Design the bottom of a welded robot stand, 1,000 a year. Four steel posts, 50 mm square, stand on it with their centres on a 404 mm square. Under each post an M10 levelling foot screws in from below.

The stand is held to concrete by four bonded M12 anchors, which need 14 mm holes in the concrete. They are drilled with the stand in place, straight down past a top plate 480 mm square.

Everything else on the stand weighs 68 kg, arm included. Before the anchors are set and with the arm folded, a person may lean on it with 150 N at a height of 1.07 m, and it must not tip. In use, emergency stops bring 480 N m of tilt and 200 N m of twist to the floor.

Leaning gives 150 × 1.07 = 160 N m. The other 68 kg resist with 68 × 9.81 × 0.202 = 135 N m about the feet, so the stand would tip. I put the missing weight into the plate: 20 mm of S235 weighs 34 kg and raises this to 202 N m. Strength alone would need much less.

The plate is 454 mm square under the posts, with an ear at each of four places for the anchors. Their 16 mm holes lie at x = ±150 and y = ±255 mm, so a drill passes the top plate's edge at 240 with 8 mm to spare. The usual 14 mm hole for M12 would stop it at the ears: a 14 mm masonry bit measures up to 14.5 mm across its tip, 0.5 mm too much.

Each ear is clamped between two nuts. An M12 nut is 18 mm across flats and would bear on a rim of only 1 mm round a 16 mm hole, so each needs a washer against the ear. The upper nuts have one. I ask the designer of the anchors' fittings for four more under the ears, 24 mm across and 2.5 mm thick, which set the lower nuts 2.5 mm lower.

Twist puts 200 / (4 × 0.296) = 169 N on each anchor. Tilt lifts the far pair with about (480 − 202) / (2 × 0.352) = 395 N each.

Laser cutting gives the whole outline in one pass. The M10 threads for the feet are cut after welding, so heat cannot pull them out of place.

The part in CadQuery (millimetres):

```python
"""Floor plate. Its weight keeps the stand upright until it is anchored. The anchors take the arm's stops: 480 N m of tilt and 200 N m of twist, under 0.5 kN on each."""

import cadquery as cq

STAND_W = 454
TUBE_W = 50
TUBE_R = 4.5
FLOOR_T = 20
EAR_X = 150
EAR_W = 50
EAR_L = 53
ANCHOR_Y = 255
ANCHOR_HOLE = 16  # passes a 14 mm masonry bit, which is up to 14.5 across its tip

POST_AT = STAND_W - TUBE_W  # side of the square on which the posts stand

# Each strip makes the two ears on its side
ears = (
    cq.Workplane("XY")
    .rarray(2 * EAR_X, 1, 2, 1)
    .rect(EAR_W, STAND_W + 2 * EAR_L)
    .extrude(FLOOR_T)
    .edges("|Z")
    .fillet(15)
)

floor = (
    cq.Workplane("XY")
    .rect(STAND_W, STAND_W)
    .extrude(FLOOR_T)
    .edges("|Z")
    .fillet(TUBE_R)
    .union(ears)
)

# Inner corners at the roots of the ears
floor = (
    floor.edges("|Z")
    .filter(
        lambda e: abs(abs(e.Center().y) - STAND_W / 2) < 0.01
        and abs(e.Center().x) < EAR_X + EAR_W / 2 + 1
    )
    .fillet(8)
)

# M10 threads for the posts, then the anchor holes
floor = (
    floor.faces(">Z")
    .workplane(origin=(0, 0, FLOOR_T))
    .rarray(POST_AT, POST_AT, 2, 2)
    .hole(10)
    .faces(">Z")
    .workplane(origin=(0, 0, FLOOR_T))
    .rarray(2 * EAR_X, 2 * ANCHOR_Y, 2, 2)
    .hole(ANCHOR_HOLE)
)

result = floor
```
